- Strip inside the left lower hem of the neck cover of a snake robot. It joins the cover to the frame and lets it come off for service.
- Datum: neck hinge, centre line and floor.
- Cover: 1 mm ABS, a cylinder of 48.97 mm inner radius about a centre 44.5 mm up. Its hem ends 123 degrees round from the crown, and its front edge is about 28 mm behind the hinge there.
- Two steel rods of 3 mm come out of the frame sideways, 31 and 66 mm behind the hinge and 18.8 mm up. They are bonded into the frame with epoxy and end 39.5 mm left of centre, and the strip must keep them from sliding out if a bond lets go.
- A rib, 5 mm thick, has its front face 78 mm behind the hinge. A 2.2 × 13 mm screw comes through it from behind, 39.5 mm left and 22 mm up.
- Load: 15 N, when a hand steadies the front of the robot.
- One a year.

The strip is milled from ABS, because ABS cement then bonds it to the cover.

It is 51 mm long, from about the cover's front edge to the rib. Its section is 10 mm high, with a flat land 5.3 mm wide that leans 28 degrees, tangent to the cover 118 degrees from the crown. Bevels above and below keep the rest inside the curve, and 0.05 mm is left for cement along the middle of the land. The land's two edges overlap the cover by 0.02 mm, which the thin sheet takes up by springing.

Two blind holes of 3.05 mm take the rod ends. Their floors lie 39.6 mm out, 0.1 mm past the rods, so they cap them without pressing. The rods also carry the strip up and down, so one screw is enough: 8 mm of it enters a pilot 1.7 mm wide and 9 mm deep. With the screw out, the hem springs outward and the strip slides off its rods.

The part in build123d (millimetres):

```python
"""Left neck rail.

The origin is the middle of the land at the rib's front face: 78 mm behind the neck hinge,
43.19 mm left of centre and 21.53 mm above the floor. x runs back, y to the right and z up.
"""

from math import cos, radians, sin
from build123d import *

PITCH = 94
BOARD = 5  # the rib's thickness
SKIN = 1
GLUE_GAP = 0.1  # half of it is left between the middle of the land and the cover
ROD_D = 3
SLIP = 0.05  # a rod or dowel slips into a hole so much wider
ROD_SOCKET_D = ROD_D + SLIP
SMALL_PILOT = 1.7
AXIS_Z = 44.5
COVER_FRONT_R, COVER_REAR_R = 53.5, 49.5  # of the tapered covers further back; the neck's cylinder has their outer radius at the rib's rear face
NECK_RAIL_START = 27
RAIL_ANGLE = 118  # from the crown
RAIL_SECTION = [(-8.1, -5), (-3, -5), (-1.25, -2.35), (1.25, 2.35), (-3, 5), (-8.1, 5)]  # outward and up from the middle of its land
RAIL_SCREW, RAIL_PILOT_DEPTH = (39.5, 22), 9  # out from the centre line and up; with this screw out, the strip springs off its rods with the hem
RIB_X = 78
RIB_OPENING = 70
GUIDE_RODS = [(x, 18.8) for x in (31, 66)]  # x and z
GUIDE_ROD_L, GUIDE_ROD_PLAY = 79, 0.1  # its ends stop in the rails
X, Y, Z = Vector(1, 0, 0), Vector(0, 1, 0), Vector(0, 0, 1)


def facing(origin, normal, x_dir):
    """The place of a part whose z axis points along normal."""
    return Location(Plane(origin, x_dir=x_dir, z_dir=normal))


def across(x):
    """The place of a plate drawn in y and z, with its front face at x."""
    return Location(Plane.YZ.offset(x))


def cover_radius(x, front_r=COVER_FRONT_R, rear_r=COVER_REAR_R):
    return front_r + (rear_r - front_r) * x / PITCH


RIB_R = cover_radius(RIB_X + BOARD) - SKIN
NECK_R = RIB_R + SKIN
NECK_CONE = (NECK_R, NECK_R)


def rail_place(side, cone):
    """Inside a cover at the rib: x runs back along the cover's slant, and z is up."""
    out = Vector(0, side * sin(radians(RAIL_ANGLE)), cos(radians(RAIL_ANGLE)))
    along = X + out * (cone[1] - cone[0]) / PITCH
    return facing(Vector(RIB_X, 0, AXIS_Z) + out * (cover_radius(RIB_X, *cone) - SKIN - GLUE_GAP / 2), along.cross(Z.cross(along)), along)


def rail_screw_place(side):
    return facing((RIB_X + BOARD, side * RAIL_SCREW[0], RAIL_SCREW[1]), X, Y)


def drill_at(places, diameter, depth=3 * SKIN):
    """Blind holes, each sunk so deep from its place against the z axis."""
    with Locations(list(places)):
        Cylinder(diameter / 2, 2 * depth, mode=Mode.SUBTRACT)


def rail_holes(side, cone):
    """Each hole of a rail: its mouth, with z pointing out of it, its diameter and its depth."""
    inward = rail_place(side, cone).inverse()
    yield inward * rail_screw_place(side) * Pos(0, 0, -BOARD), SMALL_PILOT, RAIL_PILOT_DEPTH
    for x, z in GUIDE_RODS:
        yield inward * facing((x, side * RIB_OPENING / 2, z), -Y * side, X), ROD_SOCKET_D, (GUIDE_ROD_L - RIB_OPENING) / 2 + GUIDE_ROD_PLAY


side = -1
cone = NECK_CONE
start = NECK_RAIL_START

with BuildPart() as strip:
    with BuildSketch(Plane.YZ.offset(start - RIB_X)):
        Polygon([(side * y, z) for y, z in RAIL_SECTION[::side]], align=None)
    extrude(amount=PITCH, dir=X)
    split(bisect_by=Plane(rail_place(side, cone).inverse() * across(RIB_X)), keep=Keep.BOTTOM)
    for mouth, diameter, depth in rail_holes(side, cone):
        drill_at([mouth], diameter, depth)

result = strip.part
```
